Background: each side wing of a quadcopter's thin sound screen is steadied by a horizontal rod from the body. This part joins the rod's end to the wing.

Requirements:
- Rod: 4 mm diameter, square to the wing, its end 1.5 mm short of the wing's inner face.
- Wing: flat plastic sheet, 0.5 mm thick, which must not be drilled. Its rear edge is 5 mm from the rod's axis.
- Load: a 30 N knock on the screen, either along the rod or across it.
- The wing must come off by hand when the screen is changed, while this part stays on the rod.
- Propeller tips pass about 22 mm from the wing, so it should stand no more than 10 mm off the sheet.
- Ten a year.

With no hole allowed in the sheet, the joint has to be glued, so the part is a small socket with a wide face. That face is 10 mm across. A 30 N knock across the rod puts 30 / 78.5 = 0.4 MPa of shear on it, low enough for hot glue, which can later be peeled from the wing. The rod is bonded in with epoxy, so the foot stays on the rod.

The 4.4 mm bore leaves 0.2 mm all round for the epoxy and is 4 mm deep. Its 1.5 mm floor sets the rod's distance from the sheet and takes a knock along the rod at 30 / 12.6 = 2.4 MPa. The whole foot stands 5.5 mm high.

It is printed in PETG on its glue face. From there the outside tapers inward, from 10 to 7.2 mm, so nothing overhangs. A 0.3 mm chamfer leads the rod in.

The part in build123d (millimetres):

```python
"""Rod foot. Glued inside the wing's rear edge; takes the end of the rod."""

from build123d import *

LEAD_IN = 0.3
ROD_D = 4
ROD_PLAY = 0.4
ROD_FOOT_T = 1.5

with BuildPart() as foot:
    with BuildSketch(Plane.XZ):
        bore, top = (ROD_D + ROD_PLAY) / 2, ROD_FOOT_T + 4
        Polygon((0, 0), (5, 0), (5, 1), (3.6, 3), (3.6, top), (bore + LEAD_IN, top), (bore, top - LEAD_IN), (bore, ROD_FOOT_T), (0, ROD_FOOT_T), align=None)
    revolve(axis=Axis.Z)

result = foot.part
```
